This arm carries a quadcopter's front right motor and leads its cables to the body. Measure x outboard from the body's middle, u aft and w up, in mm. The frame offers a root face at x 27, two blades reaching 8 mm beyond it at u -55 to -51.2 and -40 to -37.6, and M2 pilot holes along w at x 24.7, u -59.6 and -30.4, in seats at w 28.8 that fall 0.19 per mm outboard. The motor's datum is (102.3, -83.1, 22.1), its axis (-0.05, -0.60, 0.80); its 24 mm base sits 4 mm below, with three M2 threads on a 17 mm circle. A leg cover closes the pod from below, held by two M1.6 screws. Three 1.5 mm leads, a 1.1 and a 0.8 mm cable pass through, and a 44 x 2.6 mm light lies on the rear edge. Thrust is 7 N; a landing puts 20 N upward at x 105. 200,000 a year, outdoors.

The landing decides the root: 20 N at 78 mm is 1.56 N m. A closed aerofoil, about 41 mm in chord and 16 mm thick there, carries it and hides the cables. I mould it in glass-filled nylon, with slides to core the channel and the light's pocket. The walls above and below the channel are about 1.5 mm at the root. The channel's floor and roof bear on the frame's blades, so the two lugs mainly hold the arm on.

The lugs are 2.4 mm thick and run on as ribs inside the arm. They slope with the seats, so a screw head would bear on one edge. Each gets a 4 mm spot face, 0.4 mm deep at the middle, because the slope rises 0.38 mm over its 2 mm radius.

The motor stands on a 1.6 mm floor in a cup. A 9.4 mm hole clears the shaft's end, and a curved window inboard lets the leads down into the channel.

The model, in CadQuery:

```python
"""Front right arm, mirrored from the left one. The origin is the motor's datum: z runs up the motor's axis, x inboard."""

import math
import cadquery as cq

PITCH = 25
BODY = cq.Location((0, 0, 0), (1, 0, 0), -PITCH)
DRAFT = math.tan(math.radians(0.6))
M2_CLEAR = 2.2
M16_PILOT = 1.3
BOSS = 4.6
ROTOR = ((102.3, -66, 55.2), 12, 3)
BELL_D = 29
BASE_D = 24
BASE_Z = -4
MOTOR_BEARING = (4, 5.6, 7.4, 9, 4)  # 684: bore, inner ring, inside of the outer ring, outside, width
MOTOR_SCREW_R = 8.5
ARM = ((27, -66.5, -25.8, 27.2, 15.8), (96, -90.5, -66.5, 17.3, 12.6))
ARM_SWEEP = -0.34  # of the cable channel, u for each x
CHANNEL_END = (90.4, -84.9, -68.8, 16.9, 6.8)
LUGS = ((24.7, -59.6), (24.7, -30.4))
LUG_T, LUG_W = 2.4, 5.6
LUG_SEAT_D, LUG_SEAT = 4, 0.4  # the front lugs slope, and are spot-faced square to their screws: across, and deep at the middle
RIB_LEDGE = 1
STRIP_L = 44
STRIP_W = 2.6
STRIP_X = 63
STRIP_HOLE_D, STRIP_HOLE = 1.2, 5
FOIL = [(-0.01, 0.42), (0.08, 0.98), (0.3, 1.06), (0.6, 0.86), (0.88, 0.56), (1.005, 0.3)]
POD_R, POD_WAIST, POD_DEPTH, POD_FLOOR = 14.9, 5.8, 13, 1.6
TAIL = [(-7, 4, -10.5, -4), (0, 9, -14.4, 0), (7, 11.8, -17.2, 5.5), (13, 11.6, -18.4, 7.4), (18, 9.8, -18.4, 6.6), (22, 7.8, -17.8, 3.8), (24, 6.2, -17, 2)]  # y, half width, bottom, top
TAIL_YAW = -0.13
TAIL_WAIST = -6.5
POD_SEAM = [(-22, -6.5), (12, -8.5), (20, 6), (20, 12)]
POD_SEAM_X = (-15.3, -17.5)
POD_SCREWS, POD_SCREW_Z = ((-9.4, -5), (6.4, 7.6)), -9


def position(place, point):
    return cq.Vector((place * cq.Location(point)).toTuple()[0])


def direction(place, way):
    return position(place, way) - position(place, (0, 0, 0))


def one(shapes):
    """The solid that a boolean leaves."""
    return cq.Workplane(obj=max(shapes.solids().vals(), key=lambda s: s.Volume()))


def grown(corners, gap):
    """A polygon moved outward."""
    points = [cq.Vector(*c) for c in corners]
    turn = math.copysign(1, sum(p.cross(q).z for p, q in zip(points, points[1:] + points[:1])))
    out = []
    for k, p in enumerate(points):
        d0, d1 = (p - points[k - 1]).normalized(), (points[(k + 1) % len(points)] - p).normalized()
        reach = turn * gap / (1 + d0.dot(d1))
        out.append((p.x + (d0.y + d1.y) * reach, p.y - (d0.x + d1.x) * reach))
    return out


def post(at, d, root, tip):
    """A boss or a cored hole: it has its diameter at the tip and widens toward the root."""
    long = abs(tip - root)
    return cq.Solid.makeCone(d / 2, d / 2 + DRAFT * long, long, cq.Vector(*at, tip), cq.Vector(0, 0, root - tip))


def rod(at, d, z0, z1):
    return cq.Solid.makeCylinder(d / 2, z1 - z0, cq.Vector(*at, z0), cq.Vector(0, 0, 1))


def loop(points):
    """A closed spline that these points steer."""
    eased = [(points[k - 1] + points[k] * 4 + points[(k + 1) % len(points)]) * (1 / 6) for k in range(len(points))]
    edge = cq.Edge.makeSpline(eased, periodic=True, parameters=list(range(len(points) + 1)))
    return cq.Wire.assembleEdges([edge])


def foil(x, u0, u1, w, thick):
    """A section across x of an arm or of its cable channel."""
    corners = FOIL + [(s, -t) for s, t in reversed(FOIL)]
    return loop([cq.Vector(x, u0 + s * (u1 - u0), w + t * thick / 2) for s, t in corners])


def block(x, u, w, wide, thick):
    """A rectangular section across x."""
    return cq.Workplane("YZ", origin=(x, u, w)).rect(wide, thick).val()


def between(root, tip, x):
    return tuple(a + (b - a) * (x - root[0]) / (tip[0] - root[0]) for a, b in zip(root, tip))


# From fuselage axes to the motor's
rotor_at, forward, inward = ROTOR
rotor_place = cq.Location(rotor_at) * cq.Location((0, 0, 0), (1, 0, 0), forward) * cq.Location((0, 0, 0), (0, 1, 0), -inward)
to_motor = rotor_place.inverse * BODY

# The direction of the arm's cable channel, square to its motor's axis, in fuselage axes
axis = direction(to_motor.inverse, (0, 0, 1))
arm_way = cq.Vector(1, ARM_SWEEP, -(axis.x + axis.y * ARM_SWEEP) / axis.z)


def lug_level(x):
    """w of the middle of an arm's lugs; they slope with the arm."""
    return ARM[0][3] + (x - ARM[0][0]) * arm_way.z


def lug(at, reach):
    """A lug and the rib that carries it on along the inside of the arm."""
    x, u = at
    sections = []
    for t, grow in ((-2.2, -0.03), (ARM[0][0] - x, 0.025), (reach, reach * DRAFT)):
        sections.append(block(x + t, u + t * arm_way.y, lug_level(x + t), LUG_W + 2 * grow, LUG_T + 2 * grow))
    return cq.Solid.makeLoft(sections, True)


def make_channel():
    """The cable channel, less the rib along its leading edge and the solid trailing edge, which carry the lugs."""
    x, u0, u1, w, thick = ARM[0]
    start = between((x, u0 + 1.4, u1 - 3.2, w, thick - 3), CHANNEL_END, x - 1)
    room = cq.Workplane(obj=cq.Solid.makeLoft([foil(*start), foil(*CHANNEL_END)], True))
    front_lug, rear_lug = LUGS
    for (lug_x, u), toward, half, back in ((front_lug, -1, LUG_T / 2, 0), (rear_lug, 1, LUG_T / 2, 0), (rear_lug, 1, 12, RIB_LEDGE)):
        sections = []
        for t, share in ((x - 2, 1), (CHANNEL_END[0] + 1, -0.35)):
            edge = u + (t - lug_x) * arm_way.y - toward * LUG_W / 2 + back * share
            more = 0.03 + (t - x + 2) * DRAFT
            sections.append(block(t, edge + toward * 12.5, lug_level(t), 25 + 2 * more, 2 * half + 2 * more))
        room = room.cut(cq.Solid.makeLoft(sections, True))
    # At the motor's cup the channel ducks under the floor
    ceiling = BASE_Z - POD_FLOOR + 0.3
    over_mouth = (
        cq.Workplane("XZ")
        .polyline([(-16.6, 8), (-16.6, ceiling + 0.1), (0, ceiling - 0.15), (0, 8)])
        .close()
        .extrude(25, both=True)
    )
    return one(cq.Workplane(obj=room.val().moved(to_motor)).cut(over_mouth))


def make_tail():
    sections = []
    for y, half, bottom, top in TAIL:
        mid = min(TAIL_WAIST, (bottom + top) / 2 + 1)
        corners = [(half * 0.26, bottom), (half * 0.62, bottom + (mid - bottom) * 0.2), (half * 1.05, mid - 1), (half * 0.98, mid + (top - mid) * 0.45), (half * 0.78, top - 0.3), (half * 0.3, top)]
        corners += [(-a, b) for a, b in reversed(corners)]
        if 0 < y < 15:  # the inboard flank runs down into the arm
            corners[-2] = (-half * 1.14, bottom + (mid - bottom) * 0.25)
        sections.append(loop([cq.Vector(a + TAIL_YAW * max(y, 0), y, b) for a, b in corners]))
    return cq.Solid.makeLoft(sections)


# Aerofoil, motor cup and tail as one body, in the motor's axes
bowl = (
    cq.Workplane("XZ")
    .moveTo(POD_R, -POD_WAIST)
    .bezier([(POD_R, -POD_DEPTH * 0.8), (POD_R * 0.68, -POD_DEPTH), (POD_R * 0.35, -POD_DEPTH)], includeCurrent=True)
    .lineTo(0, -POD_DEPTH)
    .lineTo(0, 0)
    .lineTo(POD_R - 0.1, 0)
    .close()
    .revolve(360, (0, 0), (0, 1))
    .rotate((0, 0, 0), (0, 0, 1), 90)
)
blade = cq.Solid.makeLoft([foil(*row) for row in ARM], True)
arm = one(one(bowl.union(make_tail())).union(blade.moved(to_motor)))

# The share of the pod that belongs to the leg or the pod cover
high, low = POD_SEAM_X
cover_zone = (
    cq.Workplane("YZ")
    .polyline(grown([*POD_SEAM, (40, 12), (40, -70), (-22, -70)], 0.05))
    .close()
    .extrude(40, both=True)
    .intersect(
        cq.Workplane("XZ")
        .polyline(grown([(high, 14), (high, -9.5), (low, -15), (low, -60), (30, -60), (30, 14)], 0.05))
        .close()
        .extrude(50, both=True)
    )
)
motor_pocket = (
    cq.Workplane("XZ")
    .polyline([
        (0, BASE_Z),
        ((BASE_D + 0.3) / 2, BASE_Z),
        ((BASE_D + 1.4) / 2, -0.5),
        ((BELL_D + 1) / 2, -0.5),
        ((BELL_D + 1.5) / 2, 12),
        (0, 12),
    ])
    .close()
    .revolve(360, (0, 0), (0, 1))
)
under_floor = post((0, 0), 2 * POD_R - 3.4, -20, BASE_Z - POD_FLOOR)
arm = arm.cut(cover_zone).cut(motor_pocket).cut(under_floor)

# Where the light strip lies on the trailing edge, in the motor's axes: x along it, y outward
rows = [between(*ARM, STRIP_X + d) for d in (-10, 10)]
a, b = (position(to_motor, (x, u1 - 0.6, w + 0.2)) for x, _, u1, w, _ in rows)
along = (b - a).normalized()
strip_place = cq.Location(cq.Plane((a + b) * 0.5, along, along.cross(cq.Vector(0, 0, 1).cross(along))))

# The way out of the strip's pocket: square to the cable channel
strip_way = cq.Vector(0, 0, 1).cross(direction(to_motor, arm_way)).normalized()

# The light strip's pocket, and the rebate that ends its lower lip in a land
floor = cq.Face.makeFromWires(cq.Workplane("XZ", origin=(0, -1.5, 0)).rect(STRIP_L + 1.4, STRIP_W + 0.1).val())
floor = floor.fillet2D((STRIP_W + 0.1) / 2 - 0.05, floor.Vertices())
land = cq.Face.makeFromWires(cq.Workplane("XZ", origin=(0, -1.1, -STRIP_W / 2)).rect(STRIP_L, STRIP_W).val())
pocket = cq.Solid.extrudeLinear(floor.moved(strip_place), strip_way * 45)
rebate = cq.Solid.extrudeLinear(land.moved(strip_place), strip_way * 44)
arm = arm.cut(make_channel()).cut(cq.Workplane(obj=pocket).union(rebate))

for at in LUGS:
    arm = arm.union(lug(at, 8).moved(to_motor))
for at in POD_SCREWS:
    arm = arm.union(post(at, BOSS - 0.6, BASE_Z - 0.5, POD_SCREW_Z))
    arm = arm.cut(post(at, M16_PILOT, POD_SCREW_Z - 1, BASE_Z - 0.9))

# Motor seat: three screws, room for the shaft's clip, and the leads' window
screws = (
    cq.Workplane("XY", origin=(0, 0, BASE_Z - 3))
    .polarArray(MOTOR_SCREW_R, 0, 360, 3)
    .circle(M2_CLEAR / 2)
    .extrude(4)
)
window = (
    cq.Workplane("XZ")
    .polyline([(7.5, BASE_Z - 3), (12.1, BASE_Z - 3), (12.1, BASE_Z + 1), (7.5, BASE_Z + 1)])
    .close()
    .revolve(194 - 146, (0, 0), (0, 1))
    .rotate((0, 0, 0), (0, 0, 1), 146)
)
arm = arm.cut(screws).cut(rod((0, 0), MOTOR_BEARING[3] + 0.4, BASE_Z - 3, BASE_Z + 1)).cut(window)

# The hole that takes the strip's lead along the chord into the channel
mouth = position(strip_place, (STRIP_L / 2 - 3, -1.5, 0.55))
lead_way = direction(to_motor, (0, -1, 0))
arm = arm.cut(cq.Solid.makeCylinder(STRIP_HOLE_D / 2, STRIP_HOLE + 4, mouth - lead_way * 4, lead_way))

# Holes through the lugs, and the spot faces under their screw heads
for x, u in LUGS:
    w = lug_level(x) - LUG_T / 2
    arm = arm.cut(rod((x, u), M2_CLEAR, w - 1, w + LUG_T + 0.6).moved(to_motor))
    arm = arm.cut(rod((x, u), LUG_SEAT_D, w + LUG_SEAT - LUG_T, w + LUG_SEAT).moved(to_motor))

result = one(arm).mirror("YZ")
```
